The removable battery of a small drone is a flat plastic case: an open tray, already designed, and the lid wanted here. Once closed it is never opened again. Heights are in mm from the tray's rim, lengths from its front end.

- Tray: ABS, 22.6 wide outside, walls 0.95, about 70.6 long, its rear end bowed to a 90 radius. A nylon socket fills a notch about 8.7 wide in the middle of its front wall, flush with the rim.
- The cell's top lies 1.55 below the rim, its underside 10.55, and its rear end is at 57.1.
- The tray's floor has a springy tongue, root at 49. Its barbs at 62 must lift 0.8 to release the case. A thumb pushes it up, and it must be stopped before it is overbent. Its inner face lies 11.35 below the rim.
- The drone has a rib 2.0 above the rim.
- The case slides into the drone front end first.
- Mass matters in flight.

Yearly need: 100,000.

A case that stays shut can be welded, so I choose ABS like the tray's and join the two ultrasonically. A flat edge would melt late and unevenly, and weld poorly. So the lid's edge has a pointed bead that melts first, 0.3 mm high and 0.6 mm wide, over the middle of the tray's wall and all round except over the socket. Melted, it lifts the lid by less than 0.1 mm. The lid is injection moulded and stands 1.8 mm above the rim, 0.2 mm under the drone's rib, or just over 0.1 mm once the bead has melted. Its top is 1.1 mm thick.

Two long tongues reach 1 mm into the tray, about 0.1 mm inside its walls, and centre the lid for welding. The front edge is chamfered and its corners rounded, to lead the case in.

A rib across the lid, 61 mm from the front, stops the catch. It hangs down to 1.05 mm above the springy tongue, and the melted bead widens that gap to 1.15 mm at most. When the tongue touches it, the barbs have risen at least 1.05 x 13 / 12.5 = 1.1 mm, enough to release. The rib stands behind the cell. Under the cell's rear end the tongue has then risen by 1.15 x 8.1 / 12.5 = 0.75 mm at most, less than the 0.8 mm up to the cell, so the thumb's force never reaches the pouch. A rib 0.1 mm shorter would miss this: once the bead has melted, its gap of 1.25 mm would let the tongue rise 1.25 x 8.1 / 12.5 = 0.81 mm there.

Sixteen slots of 7 x 3 mm in the top would take out about 0.35 g. But they would lie over the cell: with the case out of the drone, a nail or key could pierce the pouch, 3.35 mm below the lid's top, and start a fire. So the top is closed, which costs that 0.35 g. The tray's floor has six slots of 11 x 3 mm, and through them the pouch can still be pierced from below. I ask the tray's designer to close them as well, which costs another 0.2 g.

CAD program (CadQuery, mm):

```python
"""Battery lid, as it lies in the drone: x across, y forward, z up. The tray's rim is at z = 26.3, its front end at y = 8."""

import math
import cadquery as cq

WALL = 1.1
DRAFT = 1.0
RIB_DRAFT = 0.6
RIB = 1.0
GAP = 0.1  # between mouldings that meet at a seam
LID_PLAN = [(15.8, 59, 2), (23.4, 47, 20), (23.7, 17.3, 2), (15.6, 11.8, 2), (15.6, -16.3, 4), (20.5, -25.4, 8), (19.4, -60.8, 8), (0, -63.4, 90)]
PACK_X, PACK_Y, PACK_Z, PACK_SEAM, PACK_WALL = 11.3, 8, (14, 28.1), 26.3, 0.95
PACK_R, PACK_CHAMFER = 2.5, 1.2  # lead its nose into the mouth
CELL_Y = 0.9
CATCH_STOP_Y, CATCH_LIFT = -53, 1.05  # a rib of the lid stops the catch before it yields or reaches the cell; the melted bead adds up to 0.1
THUMB_X = 4.5
WELD_W, WELD_H, WELD_FLANK = 0.6, 0.3, 44  # the bead that melts; its flanks, from the vertical, all but meet in a point
WELD_BREAK = 4.6  # half the break in it over the socket


def tan(angle):
    return math.tan(math.radians(angle))


def whole(half):
    """An outline from its right half."""
    return [*half, *((-x, y, r) for x, y, r in reversed(half) if x)]


def rect(x0, x1, y0, y1, r=0):
    return [(x0, y0, r), (x1, y0, r), (x1, y1, r), (x0, y1, r)]


def outline(corners, z=0, inset=0):
    """A level wire through corners (x, y, radius), moved inward by inset."""
    points = [cq.Vector(x, y, z) for x, y, _ in corners]
    hand = math.copysign(1, sum(a.cross(b).z for a, b in zip(points, points[1:] + points[:1])))
    turns = []
    for k, point in enumerate(points):
        come, go = (point - points[k - 1]).normalized(), (points[(k + 1) % len(points)] - point).normalized()
        bend = math.atan2(come.cross(go).z, come.dot(go))
        inward = cq.Vector(-come.y - go.y, come.x + go.x, 0).normalized() * hand
        point = point + inward * (inset / math.cos(bend / 2))
        convex = math.copysign(1, bend * hand)
        r = max(corners[k][2] - inset * convex, 0.2) if corners[k][2] else 0
        reach = r * abs(math.tan(bend / 2))
        turns.append((point - come * reach, point + inward * (convex * r * (1 / math.cos(bend / 2) - 1)), point + go * reach, r))
    edges = []
    for k, (start, middle, end, r) in enumerate(turns):
        edges += [cq.Edge.makeThreePointArc(start, middle, end)] if r else []
        edges.append(cq.Edge.makeLine(end, turns[(k + 1) % len(turns)][0]))
    return cq.Wire.assembleEdges(edges)


def prism(corners, z0, z1, draft, inset=0):
    """The outline at z0, drawn in by the draft on its way to z1."""
    wires = [outline(corners, z0, inset), outline(corners, z1, inset + abs(z1 - z0) * tan(draft))]
    return cq.Workplane(obj=cq.Solid.makeLoft(wires, True))


def pack_form(z, inset=0):
    """The case from its seam to the level z, or the room inside it."""
    nose = cq.Plane(origin=(0, PACK_Y - PACK_CHAMFER - 0.4 * inset, z), xDir=(1, 0, 0), normal=(0, 1, 1))
    return (
        prism(rect(-PACK_X, PACK_X, -70, PACK_Y, PACK_R), PACK_SEAM, z, RIB_DRAFT, inset)
        .cut(cq.Workplane(nose).rect(100, 100).extrude(20))
        .intersect(prism(whole(LID_PLAN), PACK_SEAM - 1, 30, DRAFT, inset))
    )


def weld_bead():
    """The bead under the lid's edge, over the middle of the tray's wall. It is drawn unmelted, and so reaches into that wall."""
    def within(inset, flank):
        sides, tail = (prism(plan, PACK_SEAM, PACK_SEAM - WELD_H, flank, inset) for plan in (rect(-PACK_X, PACK_X, -70, PACK_Y, PACK_R), whole(LID_PLAN)))
        return sides.intersect(tail)
    middle = PACK_WALL / 2
    over_socket = cq.Workplane("XY", origin=(0, 0, PACK_SEAM)).box(2 * WELD_BREAK, PACK_Y + 1, 2, centered=(True, False, True))
    return within(middle - WELD_W / 2, WELD_FLANK).cut(within(middle + WELD_W / 2, -WELD_FLANK)).cut(over_socket)


def make_battery_lid():
    tongue = PACK_X - PACK_WALL - GAP
    rib = prism(rect(tongue - RIB, tongue, -54, CELL_Y), PACK_Z[1] - WALL / 2, PACK_SEAM - 1, DRAFT)  # centres it for welding
    catch_stop = prism(rect(-THUMB_X, THUMB_X, CATCH_STOP_Y - RIB / 2, CATCH_STOP_Y + RIB / 2), PACK_Z[0] + PACK_WALL + CATCH_LIFT, PACK_Z[1] - WALL / 2, -RIB_DRAFT)
    return (
        pack_form(PACK_Z[1])
        .cut(pack_form(PACK_Z[1] - WALL, WALL))
        .union(rib)
        .union(rib.mirror("YZ"))
        .union(catch_stop)
        .union(weld_bead())  # the top stays closed, to guard the cell
    )


result = make_battery_lid()
```
